A small water tank in which a transducer makes mist. The owner lifts it out and washes it every two weeks. Sizes are from the centre of its top plane (x along, y to the rear).

- It stands on a 1.2 mm tray floor 80 mm down, with round-cornered holes 64.5 mm square at (0, 0) and 35 x 32.5 mm at (195, -15), and 40 mm free below. Room in y: from -43 (a valve, up to 60 mm above the tray floor) to +49. Neighbours: x ±254.
- Transducer: 46 mm across, 25 high, disc 5 below its top, held by a screwed tab. It wants 15 to 25 mm of water over the disc at the 1 L low level, 47.5 down.
- High-level contact: 28 down. Inflow 1 L/min; a stuck float must not flood the rim.
- Cover: lip 446 x 78 mm, 3 deep. Hooks 20 wide at both ends, shanks at x ±233.1, barbs 14.3 down.
- It must fit one way round only. 600 a year.

At 600 a year, with a cup, an overflow and catches in one watertight piece, this is an injection moulding. Polypropylene stands constant water and washing. Walls are 2.5 mm with 1.5° draft.

The inside, about 444 x 76 mm, holds 1 L in 30 mm of depth. On the flat floor the disc would have only 10 mm of water, so it sits in a cup 10 mm deeper and gets 20 mm. A boss beside the cup takes the tab's screw.

The overflow is a standpipe with its lip 22 mm below the rim, 6 mm above the high contact. Its bore tapers to 13.4 mm at the lip and passes 1 L/min with about 4 mm of head.

Cup and standpipe foot project 10 mm through the tray's two holes. The foot is off centre, so a reversed sump will not seat. Small ramps on both lead it in.

A flange stiffens the rim, and a strip below it at each end, 14 mm down, catches the cover's hooks.

CAD program (FreeCAD, mm):

```python
"""Sump. Drawn from its rim down. The transducer's cup and the foot of the overflow set it in the tray, one way round only."""

import math

import FreeCAD as App
import Part
from FreeCAD import Vector

WALL = 2.5
DRAFT = 1.5
ROOT_R = 0.8
SUMP_L = 452
SUMP_W = 84
SUMP_H = 80
SUMP_R = 10
FLANGE = (7, 4)
CUP_D, CUP_H, RAMP, RIB_T = 48, 10, 5, 1.8
KEEPER_X = 28
KEEPER_Z = -62
OVERFLOW_AT, OVERFLOW_D, OVERFLOW_Z = (195, -15), 17, -22  # the standpipe's bore at its foot, and its lip
CATCH_W = 20
CATCH_H = 14
PILOT = 2.8
SEATS = [((0, 0), CUP_D / 2 + WALL), (OVERFLOW_AT, OVERFLOW_D / 2 + 2)]  # what stands out under the sump, with its radius
CATCH_X = SUMP_L / 2 + FLANGE[0]


def frustum(top, foot, height):
    """A block from z = 0 down, with its length and width at the top and at the foot."""
    (x1, y1), (x2, y2) = top, foot
    block = Part.makeWedge(
        -x2 / 2, -height, -y2 / 2, -y1 / 2, -x1 / 2,
        x2 / 2, 0, y2 / 2, y1 / 2, x1 / 2,
    )
    return block.rotated(Vector(0, 0, 0), Vector(1, 0, 0), 90)


def rounded(length, width, r, height):
    """A drafted block with round corners, from z = 0 down."""
    inset = height * math.tan(math.radians(DRAFT))
    x, y = length - 2 * r, width - 2 * r
    along = frustum((length, y), (length - 2 * inset, y), height)
    across = frustum((x, width), (x, width - 2 * inset), height)
    quarter = Part.makeCone(r - inset, r, height, Vector(0, 0, -height), Vector(0, 0, 1), 90)
    corners = []
    for i, (sx, sy) in enumerate([(1, 1), (-1, 1), (-1, -1), (1, -1)]):
        corner = quarter.rotated(Vector(0, 0, 0), Vector(0, 0, 1), 90 * i)
        corners.append(corner.translated(Vector(sx * x / 2, sy * y / 2, 0)))
    return along.multiFuse([across] + corners).removeSplitter()


def drafted_round(at, z, r, height, draft=DRAFT):
    """A round that narrows away from z, upwards or, with a negative height, downwards."""
    end = r - abs(height) * math.tan(math.radians(draft))
    return Part.makeCone(r, end, abs(height), Vector(*at, z), Vector(0, 0, math.copysign(1, height)))


def rectangle(at, z, length, width):
    x, y = length / 2, width / 2
    corners = [(-x, -y), (x, -y), (x, y), (-x, y), (-x, -y)]
    return Part.makePolygon([Vector(at[0] + dx, at[1] + dy, z) for dx, dy in corners])


def lowest(part):
    return min(part.Faces, key=lambda f: f.CenterOfMass.z)


def roots(part, z):
    """The edges along which walls and bosses stand on the flat face at this height."""
    faces = [f for f in part.Faces if abs(f.CenterOfMass.z - z) < 0.1]
    face = max(faces, key=lambda f: f.Area)
    outer = face.OuterWire
    return [edge for wire in face.Wires if not wire.isSame(outer) for edge in wire.Edges]


def overflow_bore():
    return drafted_round(OVERFLOW_AT, -SUMP_H - CUP_H, OVERFLOW_D / 2, SUMP_H + CUP_H + OVERFLOW_Z)


floor = WALL - SUMP_H
body = rounded(SUMP_L, SUMP_W, SUMP_R, SUMP_H)
body = body.makeFillet(1.5 * WALL, lowest(body).Edges)

flange_l, flange_w = SUMP_L + 2 * FLANGE[0], SUMP_W + 2 * FLANGE[1]
flange = Part.makeBox(flange_l, flange_w, WALL, Vector(-flange_l / 2, -flange_w / 2, -WALL))
upright = [e for e in flange.Edges if abs(e.tangentAt(e.FirstParameter).z) > 0.9]
flange = flange.makeFillet(SUMP_R + FLANGE[1], upright)
body = body.fuse(flange).removeSplitter()

# catches for the cover's hooks
inset = (CATCH_H - WALL) * math.tan(math.radians(0.5))
catch = frustum(
    (WALL, CATCH_W + 4),
    (WALL - 2 * inset, CATCH_W + 4 - 2 * inset),
    CATCH_H - WALL,
)
for side in (-1, 1):
    body = body.fuse(catch.translated(Vector(side * (CATCH_X - WALL / 2), 0, -WALL)))
for at, r in SEATS:
    body = body.fuse(drafted_round(at, -SUMP_H, r, -CUP_H))
body = body.removeSplitter()
body = body.makeFillet(ROOT_R, roots(body, -WALL) + roots(body, -SUMP_H))

for at, r in SEATS:
    # four ramps lead it into the tray's hole
    ramps = Part.makeLoft(
        [
            rectangle(at, -SUMP_H, 2 * (r + RAMP), RIB_T),
            rectangle(at, -SUMP_H - CUP_H, 2 * (r - 0.5), RIB_T - 0.4),
        ],
        True,
        True,
    )
    ramps = ramps.fuse(ramps.rotated(Vector(*at, 0), Vector(0, 0, 1), 90)).removeSplitter()
    body = body.fuse(ramps).removeSplitter()

hollow = rounded(SUMP_L - 2 * WALL, SUMP_W - 2 * WALL, SUMP_R - WALL, -floor)
hollow = hollow.makeFillet(WALL / 2, lowest(hollow).Edges)
hollow = hollow.cut(drafted_round(OVERFLOW_AT, floor, OVERFLOW_D / 2 + 2, OVERFLOW_Z - floor))
# boss for the transducer's tab
hollow = hollow.cut(drafted_round((KEEPER_X, 0), floor, 3.5, KEEPER_Z - floor, 0.5))
hollow = hollow.makeFillet(ROOT_R, roots(hollow, floor))
hollow = hollow.fuse(drafted_round((0, 0), floor + 1, CUP_D / 2, -CUP_H - 1)).removeSplitter()
hollow = hollow.makeFillet(ROOT_R, lowest(hollow).Edges)

body = body.cut(hollow)
body = body.cut(Part.makeCylinder(PILOT / 2, 14, Vector(KEEPER_X, 0, KEEPER_Z - 14)))
body = body.cut(overflow_bore())

result = body.removeSplitter()
Part.show(result)
```
